Needed: 6,000 gears a year for the slow end of a small robot car's gearbox, each linking a 16-tooth driving pinion to a 36-tooth output wheel with a total reduction of 6. Both neighbours turn on one axis, 12.25 mm from the fixed 2 mm steel pin that carries this gear, with module 0.5 and 20° teeth; along the pin, from the case's parting, the pinion (shift +0.3) lies at 1.6 to 5.3 mm, the output wheel (shift +0.1) at 5.45 to 7.8 mm, another gear's hub ends at 3.2 mm and the case wall begins at 8.2 mm. The output turns at 200 rpm free and stalls at 0.08 N m.

A reduction of 6 splits into 32/16 and 36/12. Both pairs have a plain centre distance of 12 mm, so the shifts must add up to about 0.5 to fill 12.25 mm: +0.2 on the 32 teeth and +0.4 on the 12. The small pinion needs the larger share, since 12 unshifted teeth would be undercut.

At stall the pinion carries 80 N mm / 9 mm = 8.9 N. Over the shared 2.35 mm of face, with a form factor of 0.3, that is 25 MPa, within acetal's strength. The wheel sees only 3.3 N, so 1.7 mm of face is enough.

The wheel runs from 3.35 to 5.05 mm and the pinion from there to 8.05 mm, which leaves 0.15 mm at each end and 0.4 mm between wheel and output gear. The wheel's back is flat, so all teeth are moulded in one half of the tool and stay concentric. The bore is 2.15 mm, with a lead-in at both ends.

CAD program (FreeCAD, mm):

```python
"""Third gear."""

import math
import FreeCAD as App
import Part
from FreeCAD import Vector

PIN_D = 2
LEAD_IN = 0.3
PIN_PLAY = 0.15
MODULE, PRESSURE, BACKLASH = 0.5, math.radians(20), 0.08
PINION_FORM = (1, 1.45)
WHEEL_FORM = (1.2, 1.25)
THIRD_WHEEL = (32, 0.2, 3.35, 5.05)
THIRD_PINION = (12, 0.4, 5.05, 8.05)


def polar(r, angle):
    return Vector(r * math.cos(angle), r * math.sin(angle), 0)


def turned(*points):
    """The section of a round piece, from its corners (r, z)."""
    corners = [Vector(r, 0, z) for r, z in points]
    return Part.Face(Part.makePolygon(corners + corners[:1]))


def half_tooth(teeth, shift, r):
    """Half the angle that an involute tooth takes up at the radius r."""
    pitch = MODULE * teeth / 2
    flank = math.acos(min(pitch * math.cos(PRESSURE) / r, 1))
    thick = MODULE * (math.pi / 2 + 2 * shift * math.tan(PRESSURE)) - BACKLASH / 2
    return thick / (2 * pitch) + math.tan(PRESSURE) - PRESSURE - math.tan(flank) + flank


def toothed(gear, form):
    """A spur gear between its two faces, with its first tooth on +x."""
    (teeth, shift, z0, z1), (addendum, dedendum) = gear, form
    pitch = MODULE * teeth / 2
    root, tip = pitch - MODULE * (dedendum - shift), pitch + MODULE * (addendum + shift)
    foot = max(root, pitch * math.cos(PRESSURE))
    half_foot = half_tooth(teeth, shift, foot)
    step = 2 * math.pi / teeth
    outline = []
    for i in range(teeth):
        middle = i * step
        flanks = [[polar(r, middle + s * half_tooth(teeth, shift, r)) for r in (foot, (foot + tip) / 2, tip)] for s in (-1, 1)]
        start, end = [polar(root, middle + s * half_foot) for s in (-1, 1)]
        outline += [
            Part.LineSegment(start, flanks[0][0]),
            Part.Arc(*flanks[0]),
            Part.LineSegment(flanks[0][-1], flanks[1][-1]),
            Part.Arc(*flanks[1][::-1]),
            Part.LineSegment(flanks[1][0], end),
            Part.Arc(end, polar(root, middle + step / 2), polar(root, middle + step - half_foot)),
        ]
    wheel = Part.Face(Part.Wire([curve.toShape() for curve in outline]))
    wheel.translate(Vector(0, 0, z0))
    return wheel.extrude(Vector(0, 0, z1 - z0))


def pin_bore(z0, z1):
    """A gear's running bore, with a lead-in at each end."""
    r = (PIN_D + PIN_PLAY) / 2
    return turned((0, z0), (r + LEAD_IN, z0), (r, z0 + LEAD_IN), (r, z1 - LEAD_IN), (r + LEAD_IN, z1), (0, z1))


wheels = [toothed(THIRD_WHEEL, WHEEL_FORM), toothed(THIRD_PINION, PINION_FORM)]
gear = wheels[0].fuse(wheels[1]).removeSplitter()
bore = pin_bore(THIRD_WHEEL[2], THIRD_PINION[3]).revolve(Vector(0, 0, 0), Vector(0, 0, 1), 360)

result = gear.cut(bore)
Part.show(result)
```
